The left wing of a survey UAV needs a flap that turns down by 35 degrees, 60 a year. It hangs on a 2 mm wire through three tabs, 2 mm thick with 8 mm eyes, at 38, 273 and 423 mm from the boom's side, and the next surface begins at 460 mm; the wing's skins pass about 16 mm above and 14.8 mm below the hinge line, and the trailing edge lies 90 mm behind it and 9.3 mm below. A laminate horn, 2 mm thick, is bonded in at 213 mm, 7 to 21 mm behind the hinge; the air load is about 20 N with a hinge moment of 0.9 N m, and the flap sees sun, rain and heat.

Sixty a year can't pay for a mould of this length, so the flap is sintered from PA12 and painted. It is 454 mm long and hollow, with 1 mm walls.

The nose is round about the hinge, with a radius of about 13 mm, so the gap to the wing stays the same at every angle. Two straight flanks run to a 2 mm trailing edge. Solid ribs stand at the ends, the hinges and the horn, where the loads enter.

Nylon grows with heat and moisture. Only the middle tab has a close slot, 2.6 mm; the outer two have 7 mm, which leaves 2.5 mm each way.

Slots in the nose let the powder out of each bay and are hidden in the wing. Funnels in the ribs catch the hinge wire as it is pushed through. A 4.1 mm bore along the flap joins the bays on each side of the horn and opens at the ends. It doesn't drain them in the level wing: its underside lies about 9.5 mm above their floor, and the nose slots' lower edges 6 mm above it, so rain that gets in stays behind the hinge. Before the flap is made, each of the five bays needs a 5 mm hole through its lower wall, 75 mm behind the hinge and at the bay's outer end. The parked wing stands 4 degrees nose up and droops toward its tip, so the water gathers there.

CAD program (CadQuery, mm):

```python
"""Left flap. x runs toward the wing tip, with the boom's side at x = 392; y runs aft and z up from the hinge line."""

import math
import cadquery as cq

SEAM = 0.16  # between two shells
LAMINATE = 2  # horns and hinge tabs
SPAN, TIP_CAP = 3000, 50
ROOT_CHORD = 385
SWEEP = 100
TIP_CHORD = ROOT_CHORD - SWEEP
SKIN, TRAILING = 1, 2  # wall of the skins, thickness of a trailing edge
BOOM_X, BOOM_WIDTH = 372, 40
WING_HINGE, WING_HINGE_Z = 295, 9.3
OUTER_ROOT = BOOM_X + BOOM_WIDTH / 2 + SEAM
OUTER_TIP = SPAN / 2 - TIP_CAP
THICK, CAMBER = 0.15, 0.04
TOP_END, BOTTOM_END = WING_HINGE - 2, WING_HINGE - 9
FLAP_SPAN = (394, 848)
FLAP_TABS = (430, 665, 815)
FLAP_SERVO_X = 625
HINGE_WIRE = 2
HINGE_EYE = 4
HINGE_FLOAT = 0.6
HINGE_GROWTH = 5  # one hinge locates a surface along its span; the others leave this room for the nylon to grow and shrink
POWDER_SLOT, POWDER_PITCH, WIRE_FUNNEL = 24, 70, (4.6, 1.5)
SHROUD_GAP, SURFACE_WALL, DRAIN_Y, DRAIN_D = 1.4, 1, 14, 4.1
LINK = 68
HORN_ROOT = (7, 21, 1.5)  # from and to behind the hinge, depth past it
SERVO_OFFSET, SERVO_FACE = 10, 15  # standard servo case
BAY_HEIGHT, BAY_SHIFT, BAY_COVER = 14, 6, (64, 66)
COVER = 1.2
BOX_FLANGE = 4


def steps(first, last, count):
    return [first + (last - first) * k / count for k in range(count + 1)]


def region(x, y, z):
    """The block between these limits."""
    return cq.Solid.makeBox(x[1] - x[0], y[1] - y[0], z[1] - z[0], cq.Vector(x[0], y[0], z[0]))


def foil(chord, t, side, inset=0.0):
    """A point of a four-digit NACA section, t squared along its chord, on the top (side 1) or the bottom (-1)."""
    def outside(t):
        u = t * t
        half = 5 * THICK * chord * (0.2969 * t - 0.126 * u - 0.3516 * u**2 + 0.2843 * u**3 - 0.1036 * u**4) + TRAILING / 2 * u
        mean = CAMBER * chord * (1 - ((u - 0.4) / (0.4 if u < 0.4 else 0.6)) ** 2)
        return cq.Vector(chord * u, mean + side * half, 0)

    along = (outside(t + 1e-4) - outside(t - 1e-4)).normalized()
    return outside(t) + cq.Vector(along.y, -along.x, 0) * (side * inset)


def panel_point(x, t, side, inset=0.0):
    """A point of the outer panel's skin at x, from the leading edge (t = 0) to the skin's rear edge (t = 1)."""
    end = TOP_END if side > 0 else BOTTOM_END
    root, tip = (foil(chord, t * math.sqrt((end - lead) / chord), side, inset) + cq.Vector(lead, 0, 0)
                 for lead, chord in ((0, ROOT_CHORD), (SWEEP, TIP_CHORD)))
    at = root + (tip - root) * ((x - OUTER_ROOT) / (OUTER_TIP - OUTER_ROOT))
    return cq.Vector(x, at.x, at.y + side * SEAM / 2)


def panel_height(x, y, side, inset=0.0):
    """Height of the outer panel's skin at x and y."""
    t = 0.7
    for _ in range(6):
        here, on = panel_point(x, t, side, inset), panel_point(x, t + 1e-3, side, inset)
        t += (y - here.y) * 1e-3 / (on.y - here.y)
    return here.z


def horn_plane(x):
    """Place of the horn whose servo box lies on the lower skin at x, one link's length ahead of the hinge."""
    y, (half_x, half_y) = WING_HINGE - LINK - SERVO_OFFSET, (size / 2 + BOX_FLANGE for size in BAY_COVER)
    for _ in range(3):
        front, rear = ([panel_height(x + dx, y + dy, -1, SKIN) for dx in (-half_x, half_x)] for dy in (-half_y, half_y))
        tilt = math.degrees(math.atan2(max(rear) - max(front), 2 * half_y))
        cover = (
            cq.Location((x, y - WING_HINGE, (max(front) + max(rear)) / 2 + SEAM - WING_HINGE_Z))
            * cq.Location((0, 0, 0), (1, 0, 0), tilt)
            * cq.Location((0, 0, 0), (0, 0, 1), 180)
            * cq.Location((0, 0, -COVER))
        )
        hub = cq.Vector((cover * cq.Location((BAY_SHIFT + SERVO_FACE, -SERVO_OFFSET, BAY_HEIGHT))).toTuple()[0])
        y += math.hypot(hub.y, hub.z) - LINK
    return cq.Plane(origin=(hub.x, 0, 0), xDir=(0, -hub.z, hub.y), normal=(-1, 0, 0))


def surface_section(x, radius, chord, droop, inset=0.0):
    """A round nose about the hinge and two straight flanks."""
    share = 1 - (0.4 / (radius - TRAILING / 2) if inset else 0)
    radius, half = radius - inset, 0.4 if inset else TRAILING / 2
    tails = [(chord * share, droop * share + side * half) for side in (1, -1)]
    turns = [math.atan2(z, y) + side * math.acos(radius / math.hypot(y, z)) for (y, z), side in zip(tails, (1, -1))]
    top, bottom = ((radius * math.cos(turn), radius * math.sin(turn)) for turn in turns)
    return (
        cq.Workplane("YZ", origin=(x, 0, 0))
        .moveTo(*top)
        .threePointArc((-radius, 0), bottom)
        .lineTo(*tails[1])
        .lineTo(*tails[0])
        .close()
        .val()
    )


def surface(span, ends, hinges, lever):
    """A hollow control surface along x, with solid ribs at its ends, hinges and horn. hinges: x and width of their slots.
    Each bay lets its powder out through slots in the nose, which the cove hides, and has funnels that catch the hinge wire."""
    hollow = (span[0] + 2, span[1] - 2)
    ribs = sorted([*hinges, (lever.origin.x + LAMINATE / 2, LAMINATE + HINGE_FLOAT)])
    bays = zip([hollow[0], *(x + slot / 2 + 2 for x, slot in ribs)], [*(x - slot / 2 - 2 for x, slot in ribs), hollow[1]])
    bays = [(start, end) for start, end in bays if end - start > POWDER_SLOT / 2]

    def sizes(x):
        return [a + (b - a) * (x - span[0]) / (span[1] - span[0]) for a, b in zip(*ends)]

    def body(limits, inset=0.0):
        return cq.Solid.makeLoft([surface_section(x, *sizes(x), inset) for x in limits], True)

    part = cq.Workplane(obj=body(span))
    for bay in bays:
        part = part.cut(body(bay, SURFACE_WALL))

    for start, end in bays:
        for x in steps(start, end, 2 * math.ceil((end - start) / POWDER_PITCH))[1::2]:
            part = part.cut(
                cq.Workplane("XZ", origin=(x, 0, 0))
                .slot2D(min(POWDER_SLOT, end - start - 4), round(0.9 * sizes(x)[0]))
                .extrude(30)
            )
        for x, way in ((start, -1), (end, 1)):
            part = part.cut(
                cq.Solid.makeCone(WIRE_FUNNEL[0] / 2, HINGE_WIRE / 2, WIRE_FUNNEL[1], cq.Vector(x, 0, 0), cq.Vector(way, 0, 0))
            )

    part = part.cut(
        cq.Workplane("YZ", origin=(span[0] - 1, 0, 0))
        .circle((HINGE_WIRE + 0.3) / 2)
        .moveTo(DRAIN_Y, 0)
        .circle(DRAIN_D / 2)
        .extrude(span[1] - span[0] + 2)
    )
    for x, slot in hinges:
        part = part.cut(region((x - slot / 2, x + slot / 2), (-30, HINGE_EYE + 1), (-30, 30)))

    near, far, deep = HORN_ROOT
    horn = region((-deep, 30), (-far - 0.1, -near + 0.1), (-LAMINATE - 0.1, 0.1))
    return part.cut(horn.moved(cq.Location(lever)))


def tab_hinges(tabs, datum=None):
    """Slots for these hinge tabs; only the one at datum is close."""
    return [(x, LAMINATE + (HINGE_FLOAT if x == datum else HINGE_GROWTH)) for x in tabs]


def hinged_end(x):
    """Nose radius, chord and droop of a surface on the outer panel at x."""
    reach = min(side * (panel_height(x, WING_HINGE - 3, side) - WING_HINGE_Z) for side in (1, -1))
    return reach - SHROUD_GAP - 0.4, ROOT_CHORD - WING_HINGE, -WING_HINGE_Z


result = surface(
    FLAP_SPAN,
    [hinged_end(x) for x in FLAP_SPAN],
    tab_hinges(FLAP_TABS, FLAP_TABS[1]),
    horn_plane(FLAP_SERVO_X),
)
```
